A pair of lengthwise beams carries the tilting stretcher frame; design one that fits either side. Distances are from its rear end, which butts on the tail frame, a thin plate that you shouldn't count on for support. The beam lies on cross members at 674 and 1,454 mm and ends 1,889 mm from the tail frame.

At 39 mm two cheeks are welded to its sides and hold the frame's hinge between them. The hinge is 59 mm wide over its flanges and needs a little play. Rubber pads stand on top at 964 and 1,794 mm, each held by one M8 screw from below, whose head must not hang under the beam.

With the patient right out, the hinge presses down with 3.0 kN and rearward with 2.5 kN, 50 mm above the beam. The spare wheel adds 0.2 kN at 174 mm. Dusty cabin, 24 a year.

The hinge fixes the width: cheeks on the sides of a 60 mm tube leave 0.5 mm beside each flange. I make it square, 60 x 60 with a 3 mm wall, in S355, sawn to 1,889 mm.

The rear end is a cantilever from the first cross member. Its moment is 3.0 x 0.635 + 2.5 x 0.08 + 0.2 x 0.5 = 2.2 kN m, and the section modulus is 11,700 mm³, so it works at about 190 MPa against a yield of 355. An aluminium tube would have lost too much strength at the welds for that.

For each pad there is a 10 mm hole in the top wall and a 15 mm hole below it. The M8 head, 13 mm across, goes up through the larger one and bears inside on the top wall. The 10 mm holes are a size coarser than usual for M8, so the pads can be shifted a little after welding. Both beams are alike.

The model, in OpenSCAD:

```openscad
/*
Deck beam, along z about its middle: the rear end is at -z, and -y is up.

TAIL_Y[1], DECK_END and the last two SLIDE_SCREWS are the tail frame, the beam's front end and the pads, as places along the vehicle.
*/

$fn = 96;

COARSE = 10;  // ISO 273 coarse clearance hole for M8, here for the pads' screws
ACCESS = 15;
TAIL_Y = [-1462, -2124];
DECK_BEAM = [60, 60, 3, 6];  // width, height, wall, corner
DECK_END = -235;
SLIDE_SCREWS = [-1990, -1160, -330];

DECK_MIDDLE = (TAIL_Y[1] + DECK_END) / 2;
length = DECK_END - TAIL_Y[1];
eps = 1;

module rounded_rectangle(width, height, corner) {
    offset(r = corner)
        square([width - 2 * corner, height - 2 * corner], center = true);
}

module tube_section(section) {
    width = section[0];
    height = section[1];
    wall = section[2];
    corner = section[3];
    difference() {
        rounded_rectangle(width, height, corner);
        rounded_rectangle(width - 2 * wall, height - 2 * wall, corner - wall);
    }
}

// The holes for a screw that leaves a tube towards -y, with its head inside.
module inside_head() {
    depth = DECK_BEAM[1] / 2 + eps;
    rotate([90, 0, 0]) cylinder(d = COARSE, h = depth);
    rotate([-90, 0, 0]) cylinder(d = ACCESS, h = depth);
}

difference() {
    linear_extrude(height = length, center = true)
        tube_section(DECK_BEAM);
    for (i = [1, 2])
        translate([0, 0, SLIDE_SCREWS[i] - DECK_MIDDLE])
            inside_head();
}
```
